Twenty of these a year go into a gripper with two mirrored, parallel-moving jaws. Origin: the front pivot.

- Rear pivot 28.5 mm back and 11 mm outward. At both, a 5 mm brass bush is pressed in, and bars turn on the part that stands out. The bushes are cut for a 6 mm layer.
- When the jaws should just meet, the origin lies 11.5 mm from the grip's centre line.
- The gripping end wears a 25 mm length of silicone tube, 10 mm bore and 1 mm wall, which is drawn 0.7 mm proud of the face.
- Up to 50 N across the jaw, if the servo stalls on this finger alone when wide open.
- Under a grip, play in the pivots splays the jaw outward by 0.4 degrees, yet a block must be held flat.
- One part should serve both sides.

A flat plate with the same edges on both faces can simply be turned over, so left and right are one part. It is routed from birch plywood, which needs no tooling for twenty a year. The 6.5 mm sheet runs from 6.1 to 6.9 mm, so it is faced to 6 mm first: a thicker finger would eat into the 0.3 mm of end play that the bushes leave each bar, and could clamp the bars.

The jaw reaches 45.5 mm ahead of the front pivot and is 12 mm wide, so the tube stretches by about 9% and grips. With its face 10.5 mm inward of the front pivot, the tube's surface comes to 11.2 mm. The last 0.3 mm is toe-in: I turn the line of the pivots by 0.4 degrees against the jaw, and the splay under load brings the faces parallel.

The shank is 13 mm wide to leave about 4 mm of wood around each 4.9 mm reamed bush seat. Through the front seat its section modulus is 6 x (13³ - 4.9³) / (6 x 13) = 160 mm³. At stall, 50 N in the middle of the tube, 33 mm out, gives 1650 / 160, or about 10 MPa, which birch carries. Where it meets the jaw, 8 mm radii avoid a notch.

CAD program (CadQuery, mm):

```python
"""Finger."""

import math

import cadquery as cq

PLY = 6
EDGE_R = 1  # every outline is rounded on both faces
LEAD_IN = 0.3
GEAR_X, GEAR_Y = -42.5, 20.5
LINK_X, LINK_Y = -71, 9.5
BUSH_SEAT = 4.9
TOE_IN = 0.4  # what the pivots' play and the wood give under a grip, so that the jaws then lie parallel
TOE_TURN = cq.Location((0, 0, 0), (0, 0, 1), -TOE_IN)
FINGER_HEEL = cq.Vector((TOE_TURN * cq.Location((GEAR_X - LINK_X, GEAR_Y - LINK_Y, 0))).toTuple()[0])
SHANK_W, KNEE_R = 13, 8
TIP_L, TIP_W, TIP_CORNER_R, JAW_FACE = 45.5, 12, 1.5, 10.5


heel = FINGER_HEEL
inward = cq.Vector(heel.y, -heel.x, 0).normalized() * (SHANK_W / 2)
knee = inward - heel * ((JAW_FACE + inward.y) / heel.y)  # where the shank's inner edge meets the jaw face
back = TIP_W - JAW_FACE
nape = cq.Vector(-math.sqrt((SHANK_W / 2) ** 2 - back**2), back, 0)  # where the shank's round end meets the back

# A plywood blank of the finger's outline, its edges rounded
blank = (
    cq.Workplane("XY")
    .moveTo(-TIP_L, back)
    .lineTo(-TIP_L, -JAW_FACE)
    .lineTo(knee.x, knee.y)
    .lineTo(heel.x + inward.x, heel.y + inward.y)
    .threePointArc(heel + heel.normalized() * (SHANK_W / 2), heel - inward)
    .lineTo(-inward.x, -inward.y)
    .threePointArc((nape - inward).normalized() * (SHANK_W / 2), nape)
    .close()
    .extrude(PLY)
    .edges("|Z and <X")
    .fillet(TIP_CORNER_R)
    .edges(
        cq.selectors.NearestToPointSelector((knee.x, knee.y, PLY / 2))
        + cq.selectors.NearestToPointSelector((nape.x, nape.y, PLY / 2))
    )
    .fillet(KNEE_R)
    .faces("<Z or >Z")
    .edges()
    .fillet(EDGE_R)
)

finger = (
    blank.faces(">Z")
    .workplane(origin=(0, 0, PLY))
    .pushPoints([(0, 0), (heel.x, heel.y)])
    .hole(BUSH_SEAT)
    .edges("%CIRCLE")
    .filter(lambda e: abs(e.radius() - BUSH_SEAT / 2) < 0.01)
    .chamfer(LEAD_IN)
)

result = finger
```
